A drive unit for a robot leg needs a shaft that brings the output's motion back to an encoder at the rear and lets the strain gauges' flat lead through its middle. The lead winds along the wall as the joint turns, so leave at least 8 mm clear.

Datum: the rear face of the reducer cup's hub; positions run backward from it.

- In front: cup, hub and gauge disc, all bored 12. The disc begins 17.2 ahead.
- Eight M6 screws on a 30 circle, first at 22.5°, come from behind and clamp the 40 mm hub, whose 3 mm floor needs its load spread.
- Rotor parts bored 14 spin round the shaft at 4,800 rpm.
- Bearing: 12 bore, 5 wide, from 48.5 to 53.5.
- Encoder ring: 12.05 bore, from 53.5 to 57.4. A circuit board stands at 59.5.

8 a year.

Length and slenderness decide this one: 79 mm long, inside a rotor that leaves a 14 mm hole. It is 42CrMo4 steel, turned from both ends and drilled.

A 9 mm bore gives the lead its room. Between the flange and the bearing the outside is 13, which keeps 0.5 a side from the spinning parts and leaves a 2 mm wall. The step down to the 12.01 journal is the bearing's shoulder. The same journal carries the encoder ring and ends at 58, 1.5 short of the board.

The flange is 40 across and 2 thick, with eight 6.6 holes. It lies under the screw heads as one common steel washer, so they do not dig into the cup's thin floor.

In front the shaft is 11.96, a slip fit in the 12 bores. It runs 21 mm forward, so it reaches 3.8 into the gauge disc and lines up the whole stack.

The part in CadQuery (millimetres):

```python
"""Rear through shaft. The rear face of the cup's hub, the brief's datum, is at z = -16, and backward is -z."""

import cadquery as cq

CLEAR = {2.5: 2.9, 3: 3.4, 4: 4.5, 5: 5.5, 6: 6.6}
SLIP, GRIP = 0.04, 0.01  # a spigot is this much under its bore; a pressed bearing is this much tight
BEARINGS = {"6801": (12, 21, 5, 6)}
SHAFT_D = 12
BORE_D = 9
BACK_BEARING_Z = -63.5
SHAFT_END_Z = -68
CUP_Z, CUP_BOSS, SHAFT_FLANGE_T = -13, 3, 2
setback = 6
boss_d, hub_pcd, hub_m = 40, 30, 6

bore, _, width, _ = BEARINGS["6801"]
top, shaft, journal, back = CUP_Z - CUP_BOSS, SHAFT_D - SLIP, bore + GRIP, BACK_BEARING_Z - setback
end = SHAFT_END_Z - setback

result = (
    cq.Workplane("XZ")
    .polyline([
        (BORE_D / 2, 5),
        (shaft / 2, 5),
        (shaft / 2, top),
        (boss_d / 2, top),
        (boss_d / 2, top - SHAFT_FLANGE_T),
        ((SHAFT_D + 1) / 2, top - SHAFT_FLANGE_T),
        ((SHAFT_D + 1) / 2, back + width),
        (journal / 2, back + width),
        (journal / 2, end),
        (BORE_D / 2, end),
    ])
    .close()
    .revolve(360, (0, 0, 0), (0, 1, 0))
    .faces("<Z or >Z")
    .edges()
    .chamfer(0.4)
    .copyWorkplane(cq.Workplane("XY", origin=(0, 0, top)))
    .polarArray(hub_pcd / 2, 22.5, 360, 8)
    .hole(CLEAR[hub_m], SHAFT_FLANGE_T)
)
```
